A floor robot of about half a kilogram rolls on two free wheels at the back. You are designing the hub inside the tyre.

The rubber tyre is 24 mm across and 7.8 mm wide, with a bore of 17 mm. Round the middle of the bore runs a groove, 1.1 mm deep and 1.5 mm wide at its bottom. The tyre must stay on without glue. The hub turns on a fixed steel pin of 2 mm, held in the two walls of the wheel arch. At the pin these are 9.85 mm apart, and the hub may touch them.

Each wheel carries up to 2 N and turns at some 170 rpm, among dust and hair and without service. We build 400,000 of these hubs a year.

At 2 N and 170 rpm a plain bore is enough, so the hub is acetal and runs directly on the steel pin. The bore is 2.15 mm, for free running with some dust in it.

The nave is 8.6 mm long. That leaves 0.6 mm to each arch wall, keeps the wheel upright on its pin, and spreads the load to 2/(2 x 8.6) = 0.12 MPa. Being longer than the tyre is wide, it touches the wall before the rubber does.

The rim is 18 mm across, so the 17 mm tyre is stretched by 1 mm and grips. A rib, 1 mm high, lies in the tyre's groove and stops it from walking off sideways. The rim's edges are bevelled, to start the tyre.

A web of 1.4 mm with five holes joins rim and nave. It lies in the middle, so the mould parts there and both sides draw freely.

The part in build123d (millimetres):

```python
"""Rear hub."""

import math
from build123d import *

DRAFT = 1.0
SHAFT = 2.0
PLAY = 0.15
WHEEL_W = 7.8
HUB_D = 18
HUB_RIB = 1
NAVE = WHEEL_W / 2 + 0.4
CUT = Mode.SUBTRACT


def polar(r, angle):
    return r * math.cos(math.radians(angle)), r * math.sin(math.radians(angle))


def discs(d, places=((0, 0),)):
    with BuildSketch() as sketch:
        with Locations(*[tuple(p)[:2] for p in places]):
            Circle(d / 2)
    return sketch.sketch


def outline(corners):
    """A polygon; a third number rounds its corner."""
    turn = sum(a[0] * b[1] - a[1] * b[0] for a, b in zip(corners, [*corners[1:], corners[0]]))
    with BuildSketch() as sketch:
        Polygon(*[c[:2] for c in (corners if turn > 0 else corners[::-1])], align=None)
        for corner in corners:
            if len(corner) > 2:
                fillet(sketch.vertices().sort_by_distance((*corner[:2], 0))[0], corner[2])
    return sketch.sketch


def rise(shape, z0, z1, draft=DRAFT, mode=Mode.ADD):
    """Extrudes a sketch from z0 up or down to z1, narrowing by the draft."""
    faces = [f if f.normal_at().Z > 0 else -f for f in shape.faces()]
    prism = extrude(faces, abs(z1 - z0), taper=draft, mode=Mode.PRIVATE)
    prism = Pos(0, 0, z0) * (prism if z1 > z0 else prism.mirror(Plane.XY))
    if BuildPart._get_context() and mode != Mode.PRIVATE:
        add(prism, mode=mode)
    return prism


def turned(corners, at=(0, 0), mode=Mode.ADD):
    """Revolves a profile of (radius, height) about an upright axis."""
    at = (*tuple(at)[:2], 0)
    return revolve(Pos(at) * (Plane.XZ * outline(corners)), Axis(at, (0, 0, 1)), mode=mode)


def bore(d, places, z0, z1):
    rise(discs(d, places), z0, z1, 0, CUT)


def shaft_bore(d, z0, z1):
    """A bore on the axis with a lead-in at both ends."""
    r = d / 2
    turned([(0, z0), (r + 0.3, z0), (r, z0 + 0.3), (r, z1 - 0.3), (r + 0.3, z1), (0, z1)], mode=CUT)


hole = SHAFT + PLAY

r, half = HUB_D / 2, WHEEL_W / 2
side = [(2.3, NAVE), (2.4, 0.7), (r - 1.35, 0.7), (r - 1.25, half), (r - 0.4, half), (r, half - 1), (r, 0.8), (r + HUB_RIB, 0.7)]
with BuildPart() as part:
    turned([(0, NAVE), *side, *[(x, -z) for x, z in side[::-1]], (0, -NAVE)])
    bore(2.6, [polar(5, 72 * k) for k in range(5)], -1, 1)
    shaft_bore(hole, -NAVE, NAVE)

result = part.part
```
